At the middle of each side of an outdoor rover, a pivot shaft must be joined to two beams that run forward and rearward. From the point where the shaft's line crosses the beams' line, the shaft comes from inboard and ends 3 mm outboard in an 11.96 mm square, its corners rounded to 2.5 mm, 18.5 long, with an M8 thread in its end, and a 24 mm sleeve around it stops 15 inboard; the beams are aluminium tubes, 20.6 square outside and 16.6 inside, that begin 25 mm to each side and take 4 mm upright pins at 36. A wheel 290 mm along and 290 mm below may be struck sideways with 150 N while it carries 113 N, and the yearly need is four.

The knock twists the joint with 150 x 0.29 = 43.5 Nm and bends it with 150 x 0.265 = 40 Nm where a beam begins; the wheel's load adds 30 Nm. One milled piece of 6061 takes this without a softening weld.

The body is 30 x 50 x 30 mm. A tenon, 16.3 square and 28 long, enters each tube and leaves 0.15 per side for epoxy. At its root, 97 MPa of bending and 48 MPa of shear combine to about 130 MPa. The 4.2 mm cross hole lets the pin sit in epoxy too, so the holes in tube and block need not match exactly.

The shaft's square enters a socket 18 deep and seats on its bottom. A countersunk M8 screw through the remaining 12 mm draws the two together, and its head lies flush on the outer face. The square carries the torque, so the screw only clamps. The socket's corners have a 2.5 mm radius for the cutter.

The part in CadQuery (millimetres):

```python
"""Centre block. x outboard, y along the rocker."""

import cadquery as cq

SIDES = (-1, 1)  # the block's two ends, along y
LEAD_IN = 0.5
PITCH = {3: 0.5, 4: 0.7, 5: 0.8, 6: 1.0, 8: 1.25}
CLEAR = {3: 3.4, 4: 4.5, 5: 5.5, 6: 6.6, 8: 9.0}
SINK = {d: 2.24 * d for d in PITCH}  # ISO 10642 heads
BLOCK, BLOCK_L = 30, 50
TENON, TENON_L, TENON_PIN, TENON_HOLE = 16.3, 28, 11, 4.2  # epoxy fills the play round the tenon and its pin
SQUARE_R = 2.5
PIVOT_SQUARE = 12
PIVOT_SOCKET = 18


def tenons():
    """The square spigots that the beams are bonded and pinned to, as one bar through the block."""
    return (
        cq.Workplane("XY")
        .box(TENON, BLOCK_L + 2 * TENON_L, TENON)
        .faces("|Y")
        .edges()
        .chamfer(LEAD_IN)
    )


socket = (
    cq.Workplane("YZ", origin=(-BLOCK / 2, 0, 0))
    .rect(PIVOT_SQUARE, PIVOT_SQUARE)
    .extrude(PIVOT_SOCKET)
    .edges("|X")
    .fillet(SQUARE_R)
)

block = cq.Workplane("XY").box(BLOCK, BLOCK_L, BLOCK).union(tenons()).cut(socket)

# lead-in round the mouth of the socket
block = (
    block.faces("<X")
    .edges(
        cq.selectors.BoxSelector(
            (-BLOCK / 2 - 1, -PIVOT_SQUARE / 2 - 1, -PIVOT_SQUARE / 2 - 1),
            (-BLOCK / 2 + 1, PIVOT_SQUARE / 2 + 1, PIVOT_SQUARE / 2 + 1),
        )
    )
    .chamfer(LEAD_IN)
)

block = (
    block.copyWorkplane(cq.Workplane("YZ", origin=(BLOCK / 2, 0, 0)))
    .cskHole(CLEAR[8], SINK[8], 90, depth=BLOCK - PIVOT_SOCKET)
    .copyWorkplane(cq.Workplane("XY", origin=(0, 0, TENON / 2)))
    .pushPoints([(0, s * (BLOCK_L / 2 + TENON_PIN)) for s in SIDES])
    .hole(TENON_HOLE, TENON)
)

result = block
```
